At the back of a rover's plastic body sits its control panel, with emergency stop, reset, main switch, charging socket and two aerials. The panel closes an opening against dust. Dimensions are from the opening's centre.

- Opening: 262 x 32 mm, ringed by a foam seal that reaches to 138 mm sideways and 23 mm up and down.
- M4 inserts in the body at ±142, ±19 and at ±48, ±26. They end 2 mm proud of the body.
- Four controls with 22 mm threads. Their nuts are 27 mm across flats and must pass into the opening.
- Bezels: stop 40 mm, switch 34 mm, reset and charging 29 mm.
- Two aerials, M8 thread, 24 mm wide, at least 200 mm apart.
- The stop is struck by hand and must be easy to find.
- 40 needed a year.

Finding the stop quickly comes first, so it takes the centre. Reset lies 42 mm to its left and the charging socket 80 mm; the main switch is 56 mm to its right. The stop's head then has 7.5 mm to the reset bezel and 19 mm to the switch. The aerials go to the ends, at ±116.

The place alone is not enough: an emergency stop needs a yellow ground behind its red head (ISO 13850), and bare aluminium would give it none. So a yellow disc 54 mm across is painted around the stop's hole, on the outer face. It is sprayed over primer through a mask, before the controls go in. It shows 7 mm all round the head and ends 0.5 mm short of the reset bezel.

All six stand on the centre line. The nuts measure 31.2 mm over their corners and only just pass the 32 mm opening.

The panel is a flat 300 x 64 mm sheet of 3 mm 5052-H32, cut by laser. The controls get 22.5 mm holes, the aerials 9 mm and the eight screws 4.5 mm.

It rests on the inserts, metal to metal, so the foam has a fixed squeeze. The four inner inserts stand around the stop button and take a blow on it close by, which the ends alone, 284 mm apart, would not.

CAD program (build123d, mm):

```python
"""Rear panel."""

from build123d import *

CLEAR = {3: 3.4, 4: 4.5, 5: 5.5, 6: 6.6, 8: 9, 10: 10.5}  # ISO 273


def pairs(*points):
    """Each point and its mirror image in x."""
    return [(side * p[0], *p[1:]) for p in points for side in (1, -1)]


PANEL_T = 3
PANEL_SIZE = (300, 64)
PANEL_HOLES, PANEL_THREAD = pairs((142, 19), (142, -19), (48, 26), (48, -26)), 22  # IEC 60947-5-1 panel thread
STOP_AT, RESET_AT, SWITCH_AT, CHARGE_AT = PANEL_SPOTS = [(0, 0), (-42, 0), (56, 0), (-80, 0)]  # a yellow disc of 54 is painted round the stop, on the face at z = PANEL_T
WIFI_AT = pairs((116, 0))
AERIAL_THREAD = 8


def outline(points, radius=0, plane=Plane.XY):
    """A sketch through the points, with its corners rounded."""
    with BuildSketch(plane) as sketch:
        Polygon(*points, align=None)
        if radius:
            fillet(sketch.vertices(), radius)
    return sketch.sketch


def rectangle(xs, ys, radius=0, plane=Plane.XY):
    return outline([(xs[0], ys[0]), (xs[1], ys[0]), (xs[1], ys[1]), (xs[0], ys[1])], radius, plane)


def centred(width, height, radius=0, plane=Plane.XY):
    return rectangle((-width / 2, width / 2), (-height / 2, height / 2), radius, plane)


def rounds(d, spots, start, end, plane=Plane.XY, mode=Mode.ADD):
    """Cylinders at the spots of a plane, from one height to another."""
    with Locations(*[plane.location * Pos(x, y, (start + end) / 2) for x, y in spots]):
        Cylinder(d / 2, abs(end - start), mode=mode)


def holes(d, spots, start, end, plane=Plane.XY):
    rounds(d, spots, start, end, plane, Mode.SUBTRACT)


with BuildPart() as panel:
    extrude(centred(*PANEL_SIZE, 6), amount=PANEL_T)
    holes(CLEAR[4], PANEL_HOLES, 0, PANEL_T)
    holes(PANEL_THREAD + 0.5, PANEL_SPOTS, 0, PANEL_T)
    holes(CLEAR[AERIAL_THREAD], WIFI_AT, 0, PANEL_T)

result = panel.part
```
